A robot holds a golf club by its rubber grip. Two equal half liners lie between the grip and a round chuck, and go in and out together with the club.

Measured from the liner's butt end:
- Grip diameter: 25.5 mm at 0, 23 mm at 35 and 20 mm at 115 mm. The rubber should be squeezed by about 0.8 mm on the diameter.
- Chuck bore: 32 mm when shut. The chuck holds 115 mm of the grip. One side of it is a shell, which lifts to let the liners in and out and clamps them when shut.
- The shell has a rib 8 mm wide and 1.2 mm high, centred at 104 mm. It fills only the crown, beyond 12 mm from the centre plane, and either half may meet it.
- The club pulls with 400 N toward its head and also twists.
- The halves must not slip along each other.

20 a year; other grips will need other bores.

Every grip has its own taper, so a mould would not pay. Nylon powder printing makes the tapered bore, the pocket and the keys in one piece, and PA12 is tough enough for daily handling.

The bore follows the grip less 0.8 mm: 24.7, 22.2 and 19.2 mm. As it narrows toward the club's head, the pull wedges the grip in. Each half stops 1 mm short of the centre plane, so the pair can close on the rubber.

A pocket, 0.3 mm larger than the rib all round, takes the pull. The rib bears on about 25 mm², so 400 N gives 16 MPa. Only one half meets the rib. A tongue on one edge and a notch on the other therefore lock the halves lengthwise, and they are placed so that two identical pieces fit when one is turned half round.

The model, in CadQuery:

```python
"""Grip liner. z runs toward the club's head; the liner's butt end is at z = -20, and BUTT is the grip's own end."""

import cadquery as cq

BUTT = -35
GRIP = [(d, BUTT + z) for d, z in ((28, 0), (25.5, 15), (23, 50), (20, 130), (17, 260))]  # a standard men's grip: diameter, place
CHUCK_BORE = 32
LINER_GAP = 1
TONGUE, TONGUE_X, TONGUE_Z = (4, 6, 12), 13, 60  # each liner's tongue lies in the other's notch
SQUEEZE = 0.8
BANDS = (-18, 74)
BAND_W = 20
CATCH_Z, CATCH_W, CATCH_DEPTH, CATCH_FROM, CATCH_PLAY = BANDS[1] + BAND_W / 2, 8, 1.2, 12, 0.3  # a rib in the shell's crown keys the liners against pull and roll
CHAMFER = 1


bore = [((d - SQUEEZE) / 2, z) for d, z in GRIP[1:-1]]
radius, bottom, top = CHUCK_BORE / 2, bore[0][1], bore[-1][1]
outside = [
    (radius - CHAMFER, top),
    (radius, top - CHAMFER),
    (radius, bottom + CHAMFER),
    (radius - CHAMFER, bottom),
]

# pocket for the shell's rib
pocket = (
    cq.Workplane("XY", origin=(0, CATCH_FROM - CATCH_PLAY, CATCH_Z))
    .box(CHUCK_BORE, CHUCK_BORE, CATCH_W + 2 * CATCH_PLAY, centered=(True, False, True))
    .cut(
        cq.Workplane("XY", origin=(0, 0, CATCH_Z))
        .circle(radius - CATCH_DEPTH - CATCH_PLAY)
        .extrude(CATCH_W, both=True)
    )
)
half_space = cq.Workplane("XY", origin=(0, LINER_GAP, 0)).box(
    2 * CHUCK_BORE, CHUCK_BORE, 4 * top, centered=(True, False, True)
)
tongue = cq.Workplane("XY", origin=(TONGUE_X, 0, TONGUE_Z)).box(*TONGUE)
notch = cq.Workplane("XY", origin=(-TONGUE_X, 0, TONGUE_Z)).box(
    3 * TONGUE[0], TONGUE[1] + 2 * 2 * LINER_GAP, TONGUE[2] + 0.4
)

liner = (
    cq.Workplane("XZ")
    .polyline(bore + outside)
    .close()
    .revolve(360, (0, 0, 0), (0, 1, 0))
    .intersect(half_space)
    .cut(pocket)
    .union(tongue)
    .cut(notch)
)

result = liner
```
